Windows for one side of a model railway coach that is used outdoors. The red ABS wall is 2 mm thick at the row's centre line and thins upward, as its inner face has 1° of draft; the outer face is upright. It has twelve openings in a row, with 2.5 mm corners. From the middle of the row:

- at x = ±42 and ±126, openings 15.5 wide and 27 high, with the wall round them sunk 0.5 from outside;
- 25 mm to each side of those, openings 14.5 wide and 31 high.

The glass should look nearly flush from outside, with no fixing in sight, and go in from inside. Behind the wall there is room 6 mm deep, from 20 mm below the row's centre line to 26 above it, and 332 long. It carries no load. Two per coach, 10,000 a year; fitting time matters.

Twelve loose panes would mean twelve cementing jobs a side, so one strip carries them all. It is clear polystyrene, which is cheap and bonds to ABS with solvent cement, moulded between polished plates. Acrylic would stand the sun better at a higher price.

The strip is 320 x 38 x 1.5 mm. Its panes stand 1.3 proud, which at mid-height brings them within 0.2 mm of the sunk door surrounds and 0.7 of the main face. The strip leans with the wall's inner face, so the door panes lie 0.43 deep at the foot and stand 0.03 proud at the top; the others go from 0.97 deep to 0.43. The cement goes on the flat behind the wall.

Each pane has about 0.4 mm free at each side but only 0.15 above and below. Length errors add up along the row: at the last window, 151 mm out, 0.4 mm covers a mismatch of a quarter of a percent. The panes are hollowed 1.3 deep from behind, so the plastic stays 1.5 thick there and sinks less.

The part in CadQuery (millimetres):

```python
"""Glazing."""

import cadquery as cq

DRAFT = 1
DOOR_PITCH = 84
DOORS = [(i - 1.5) * DOOR_PITCH for i in range(4)]
WINDOW_H = 31
WINDOW_W = 14.5
WINDOW_X = 25
WINDOW_R = 2.5
DROPLIGHT_W = 15.5
DROPLIGHT_H = 27
GLASS_L, GLASS_H, GLASS_T, PANE_H = 320, 38, 1.5, 1.3
PANE_GAP_X, PANE_GAP_Z = 0.4, 0.15


def windows(dx=0, dz=0):
    """The twelve openings of one side, about their centre line; inset by dx along the coach and by dz upright."""
    return (
        cq.Sketch()
        .push([(x, 0) for x in DOORS])
        .rect(DROPLIGHT_W - 2 * dx, DROPLIGHT_H - 2 * dz)
        .reset()
        .push([(x + side * WINDOW_X, 0) for x in DOORS for side in (-1, 1)])
        .rect(WINDOW_W - 2 * dx, WINDOW_H - 2 * dz)
        .reset()
        .vertices()
        .fillet(WINDOW_R - dz)
        .reset()
    )


panes = (
    cq.Workplane("XY")
    .placeSketch(windows(PANE_GAP_X, PANE_GAP_Z))
    .extrude(PANE_H, taper=2 * DRAFT)
)
recesses = (
    cq.Workplane("XY", origin=(0, 0, -GLASS_T))
    .placeSketch(windows(PANE_GAP_X + 1.2, PANE_GAP_Z + 1.2))
    .extrude(PANE_H, taper=2 * DRAFT)
)

glazing = (
    cq.Workplane("XY", origin=(0, 0, -GLASS_T))
    .box(GLASS_L, GLASS_H, GLASS_T, centered=(True, True, False))
    .union(panes)
    .cut(recesses)
)

result = glazing
```
